Front of a serving robot's head, round its touch screen. The datum is the middle of the head's front face; X runs up the face, Y across. The face leans back 24 degrees.

- Screen: 168 x 217 mm, picture 148 x 197 mm, both centred. Its glass is 5 mm behind the front face. A foam seal 3 mm thick goes between glass and bezel, and should be squeezed to 2 mm.
- Rear shell: starts 20.8 mm behind the front face. Its outline reaches x 122 at the top and is 274 mm wide at x -20, with 72 mm upper corners. Its top is bowed outward to a radius of 420 mm, its sides to 2500 mm.
- Below: the column's top is level, and meets the front face at x -120.
- A frame glued inside ties the bezel to the head.

Fingers press with about 20 N, and wet cloths wipe it daily. Quantity: 300 a year.

The glass is 5 mm back and the squeezed seal takes 2 mm, which leaves a 3 mm skin. Black ABS of that thickness, thermoformed face up, gives the rounded front, and wet cloths don't harm it.

The window is 150 x 199 mm with 4 mm corners. That leaves 1 mm to spare on each side of the picture and covers the screen's edge, where the foam sits. But the 4 mm rounding hides 0.2 mm of the picture at each corner; it must be routed to 3 mm, which clears the picture.

The rim runs 20 mm back and ends 0.8 mm before the rear shell, on the same outline. It narrows forward by 1 in 25, so it comes off the tool, and the front edge has a 19 mm radius.

At the bottom the bezel is cut level, 0.8 mm above the column. As the face leans, this cut is made on an angle plate set to 24 degrees; the window is routed flat. There are no screw holes, since the glued frame holds it from inside and leaves the face clean.

The model, in build123d:

```python
"""Head bezel."""

import math
from build123d import *

WALL = 3
SEAM = 0.8
NECK_Z = 1040
HEAD = (-220, 122, 137, -20, 60, 72, 900, 420, 2500)
LEAN = math.radians(24)
FACE = Plane((172, 0, 1150), x_dir=(-math.sin(LEAN), 0, math.cos(LEAN)), z_dir=(math.cos(LEAN), 0, math.sin(LEAN)))
BEZEL_DEPTH = 20
WINDOW = (150, 199)


def zone(x0=-400, x1=400, y0=-400, y1=400, z0=-400, z1=1400):
    return Solid.make_box(x1 - x0, y1 - y0, z1 - z0, Plane((x0, y0, z0)))


def plan_arcs(plan):
    """Centre, radius and the outward directions at both ends of each arc of a plan, anticlockwise."""
    rear, front, half, mid, r_rear, r_front, bow_rear, bow_front, bow_side = plan
    side, centres, radii = Vector(mid, half - bow_side), [], []
    for end, r, bow, way in ((front, r_front, bow_front, 1), (rear, r_rear, bow_rear, -1)):
        centre = Vector(end - way * bow, 0)
        gap, toward = (side - centre).length, (side - centre).normalized()
        along = ((bow - r) ** 2 - (bow_side - r) ** 2 + gap ** 2) / (2 * gap)
        corner = centre + toward * along + Vector(-toward.Y, toward.X) * way * math.sqrt((bow - r) ** 2 - along ** 2)
        centres += [Vector(corner.X, -way * corner.Y), centre, Vector(corner.X, way * corner.Y), Vector(mid, way * side.Y)]
        radii += [r, bow, r, bow_side]
    meets = [(centres[k] - centres[k - 1]).normalized() * (-1) ** k for k in range(8)]
    return list(zip(centres, radii, meets, meets[1:] + meets[:1]))


def bowed(plan, inset=0.0, z=0.0):
    return Face(Wire([Edge.make_three_point_arc(*(centre + Vector(0, 0, z) + n * (r - inset) for n in (a, (a + b).normalized(), b)))
                      for centre, r, a, b in plan_arcs(plan)]))


def tub(plan, z_open, inset_open, z_shut, inset_shut, radius):
    """A drafted body on a plan, rounded at its shut end."""
    body = Solid.make_loft([bowed(plan, inset_open, z_open).outer_wire(), bowed(plan, inset_shut, z_shut).outer_wire()], ruled=True)
    return body.fillet(radius, body.edges().group_by(Axis.Z)[-(z_shut > z_open)])


def bezel_body(inset, depth):
    return tub(HEAD, -depth, inset + (BEZEL_DEPTH - depth) / 25, -inset, inset + (BEZEL_DEPTH - inset) / 25, 19 - inset)


def over_neck(inset):
    return FACE.to_local_coords(zone(z0=NECK_Z + SEAM + inset))


def screen_opening():
    with BuildSketch() as opening:
        RectangleRounded(*WINDOW, 4)
    return opening.sketch


with BuildPart() as part:
    add(bezel_body(0, BEZEL_DEPTH))
    add(bezel_body(WALL, BEZEL_DEPTH + 1), mode=Mode.SUBTRACT)
    add(over_neck(0), mode=Mode.INTERSECT)
    extrude(screen_opening(), amount=-10, mode=Mode.SUBTRACT)

result = part.part
```
